When a manipulator's forearm folds too far, two elastomer buffers catch it, and this part carries them between the two fork plates of the lower arm. The forks' inner faces are 250 mm apart. Taking the point midway between the buffers on their seating face as datum, the buffers stand 62 mm to either side, each with a 65 mm foot and an M16 stud 25 mm long, and each presses square to the face with up to 60 kN; the forks' edges cross the plane of that face 55 mm in front of the buffers' line. It lives in foundry dust, and twelve are needed a year.

This is a short, thick beam with two loads, so I make it a plain S355 plate, flame-cut and welded between the forks. Each buffer stands 125 - 62 = 63 mm from its fork. Counted as simply supported, the plate bends with 60 kN × 63 mm = 3.8 kNm.

The plate is 110 mm wide, less a 16 mm thread. At 35 mm thick that gives 94 × 35² / 6 = 19,200 mm³ and 197 MPa. A 25 mm plate would reach 386 MPa and yield. The 35 mm also takes the whole 25 mm stud.

In front it reaches 40 mm: enough for the foot's 32 mm radius, and 15 mm short of the forks' edges, which leaves room for the weld. Behind, it reaches 70 mm. It is 248 mm long: the full 250 mm would leave no play between the forks, and a flame-cut plate can come out a millimetre over. The welds bridge the 1 mm at each end. The two M16 threads are tapped after welding, so that heat doesn't spoil them.

The part in FreeCAD (millimetres):

```python
"""Buffer seat. Lies between the head forks, and carries the forearm's two buffers. z = 0 is its underside; the buffers stand on the face at z = 35, and +x is the front."""

import FreeCAD as App
import Part
from FreeCAD import Vector

ARM_HALF = 125
LINK_BUFFER_Y = 62
BUFFER_SEAT = (-70, 40)
BUFFER_SEAT_T = 35
SEAT_PLAY = 1  # at each end, as a flame-cut plate can come out a millimetre over; the welds bridge it


def drill(shape, d, *places):
    holes = [Part.makeCylinder(d / 2, BUFFER_SEAT_T + 2, Vector(x, y, -1)) for x, y in places]
    return shape.cut(holes)


(back, front), half = BUFFER_SEAT, ARM_HALF - SEAT_PLAY
part = Part.makeBox(front - back, 2 * half, BUFFER_SEAT_T, Vector(back, -half, 0))
part = drill(part, 16, (0, -LINK_BUFFER_Y), (0, LINK_BUFFER_Y))

result = part
Part.show(result)
```
